In the track wheels of a solar panel washing robot, this part passes the drive from a steel shaft to a wheel of glass-filled nylon whose boss is 26 mm across. The shaft is 12 mm in diameter and 37.5 mm long beyond a 15 mm shoulder, with a 4 x 4 x 25 mm key centred 19 mm from the shoulder and projecting to 7.5 mm from the axis; an M5 screw with a 15 mm washer closes its end. Torque peaks at 9 N m in both directions, water and grit get everywhere, and 800 are needed a year.

At 9 N m the key pushes with 9 / 0.006 = 1,500 N on about 21 x 1.5 mm, or 48 MPa. Nylon would creep under that, so the keyway belongs in metal, and stainless 303 turns well and stands the water.

The hub is a 20 mm sleeve, knurled so that the wheel can be moulded over it and can't turn. A groove 4 mm wide and 0.7 mm deep fills with nylon and stops it sliding out. It is 38 mm long, half a millimetre more than the shaft's seat, so the end screw clamps the hub against the shoulder and not the shaft's own end. The whole clamping force stays in steel. The bore is reamed to 12 mm and the keyway broached right through to 7.8 mm from the axis, which clears the key's top by 0.3 mm.

The model, in CadQuery:

```python
"""Wheel hub."""

import cadquery as cq

EDGE = 0.5  # lead-in on turned corners
TRACK_W = 75
TRACK_IN = 23
TRACK_MID = TRACK_IN + TRACK_W / 2
TRACK_OUT = TRACK_IN + TRACK_W
WHEEL_HUB_D = 26
HUB_SEAT = 60
WHEEL_BORE = 12
KEY_W = 4
WHEEL_KEYWAY = 7.8
INSERT_ROWS, INSERT_WAIST = [(20, TRACK_OUT - HUB_SEAT)], (18.6, 16, 4)  # steel hub, moulded in; its knurl is needed but not modelled; its groove's diameter, start, width


def hub_blank():
    """The shaft's shoulder lies at z = -0.5, and the shaft's end points to +z; z = 0 is the middle of the track's width."""
    diameter, length = INSERT_ROWS[0]
    waist_d, waist_z, waist_w = INSERT_WAIST
    groove = (
        cq.Workplane("XY", origin=(0, 0, waist_z))
        .circle(WHEEL_HUB_D / 2)
        .circle(waist_d / 2)
        .extrude(waist_w)
    )
    return (
        cq.Workplane("XY", origin=(0, 0, HUB_SEAT - TRACK_MID))
        .circle(diameter / 2)
        .extrude(length)
        .edges("%CIRCLE")
        .chamfer(EDGE)
        .cut(groove)
    )


hub = (
    hub_blank()
    .faces(">Z")
    .workplane(origin=(0, 0, 0))
    .hole(WHEEL_BORE)
    .edges(cq.selectors.RadiusNthSelector(0))
    .chamfer(0.3)
)
keyway = cq.Workplane("XY").box(KEY_W, WHEEL_KEYWAY, 2 * TRACK_W).translate((0, WHEEL_KEYWAY / 2, 0))

result = hub.cut(keyway)
```
